Needed: a seal between a robot's front panel and the recess it sits in, against disinfectant from daily wiping.

- Panel: 354 mm tall, 208 mm wide at the bottom, 175 mm at the top, corners of 4 mm radius. Datum: its middle.
- Four M4 screws at (-91, -169), (91, -169), (-78, 169) and (78, 169) mm.
- At each screw a nut head, 9 mm across and 1 mm high, stands on the recess floor. The panel stops on these heads, so the gap is 1 mm.
- Along the sides the floor is a ledge only 5.5 mm wide. A tray on the panel's back begins 6.5 mm in from the edge between 136 mm below the middle and 142 mm above it. The tray is 16 mm deep, of 3 mm plastic, and is bonded to the panel, which it stiffens.
- The panel is 3 mm plastic and must not bow.
- It comes off for repairs. 30 a year.

The gap is fixed at 1 mm by the nut heads, so at the screws the seal's squeeze depends only on its own thickness. Foam of 1.5 mm is compressed by a third. It must be closed-cell, as open cells would soak up the disinfectant and let it through, and extra soft: silicone foam that presses with no more than 15 kPa at that squeeze.

Between the screws the squeeze also depends on the panel. They are 338 mm apart along the sides, and there the two bands push with 2 x 5.5 x 338 x 0.015 = 56 N. The bare 3 mm panel would bow by nearly 30 mm under that. With the tray bonded to it, it would bow by about 0.8 mm, and as the foam eases when the panel gives, it settles at about 0.3 mm. That leaves 0.2 mm of squeeze midway along the sides, the seal's weakest spot. On the first robot, a slip of paper laid under the band there must be held fast.

The band follows the panel's outline and is 5.5 mm wide, the full ledge, which leaves 1 mm to the tray behind the panel. The screws sit further in than that. So the band grows a round land at each of them, 7.5 mm in radius, with a 9.5 mm hole that drops over the nut head. These lands also locate the floppy ring while the panel goes on.

It is cut in one piece from sheet, so there is no joint to leak. A laser does that without a die, which 30 a year wouldn't repay.

The part in build123d (millimetres):

```python
"""Panel gasket."""

from build123d import *

RIVET_NUT_HEAD = {4: 9, 6: 13}
FOAM_T = 1.5
GASKET_W = 5.5
GASKET_LAND = 7.5
PANEL = (354, 208, 175, 4)
PANEL_SCREWS = [(-91, -169), (91, -169), (-78, 169), (78, 169)]


def cover_outline(cover, grow=0):
    tall, below, above, radius = cover
    with BuildSketch() as outline:
        Polygon((-below / 2 - grow, -tall / 2 - grow), (below / 2 + grow, -tall / 2 - grow), (above / 2 + grow, tall / 2 + grow), (-above / 2 - grow, tall / 2 + grow), align=None)
        if radius + grow > 0:
            fillet(outline.vertices(), radius + grow)
    return outline.sketch


def flat(outline, thickness, holes=(), window=None):
    """A piece cut from sheet: its outline less a window and round holes, given as (places, diameter)."""
    with BuildPart() as piece:
        with BuildSketch():
            add(outline)
            if window:
                add(window, mode=Mode.SUBTRACT)
            for places, d in holes:
                with Locations(*places):
                    Circle(d / 2, mode=Mode.SUBTRACT)
        extrude(amount=thickness)
    return piece.part


cover = PANEL
screws = PANEL_SCREWS

with BuildSketch() as window:
    add(cover_outline((*cover[:3], 0), -GASKET_W))
    with Locations(*screws):
        Circle(GASKET_LAND, mode=Mode.SUBTRACT)

result = flat(cover_outline(cover), FOAM_T, [(screws, RIVET_NUT_HEAD[4] + 0.5)], window.faces().sort_by(SortBy.AREA)[-1])
```
